In a robot vacuum the suction fan blows out along a plastic wall, and a pad is wanted there to take the edge off the noise. Taking the end of the fan's outlet as datum, the outlet is 18 mm wide and 15.5 high; the wall runs parallel to the stream, 3.4 mm beside the outlet's nearer edge, and continues for 35 mm past it, reaching at least 10 mm above and below the outlet. The pad must not narrow the stream, sees warm filtered air, carries no load, and is needed 50,000 times a year.

A soft, porous lining beside the jet absorbs sound where the air leaves the fan, and foam is the cheap way to get it. A plain rectangle needs only a steel-rule die and adhesive on one face.

The thickness follows from the 3.4 mm beside the outlet: 3 mm of foam leaves 0.4, so the pad stays out of the stream. At 18 mm high it covers the outlet's 15.5 with 1.25 to spare above and below, which also allows for hand placing. It is 24 mm long, so it fits on the 35 mm of wall with room at the ends. The corners have a radius of 1 mm, so they don't peel as readily as sharp ones.

CAD program (CadQuery, mm):

```python
"""Exhaust foam, about the middle of its glued face, which sits 13 past the outlet's end and level with the outlet's middle.

x runs along the stream, z from the wall toward the stream.
"""

import cadquery as cq

EXHAUST_FOAM = (24, 18, 1, 3)


def foam_block(length, width, corner, thickness):
    return cq.Workplane("XY").rect(length, width).extrude(thickness).edges("|Z").fillet(corner)


result = foam_block(*EXHAUST_FOAM)
```
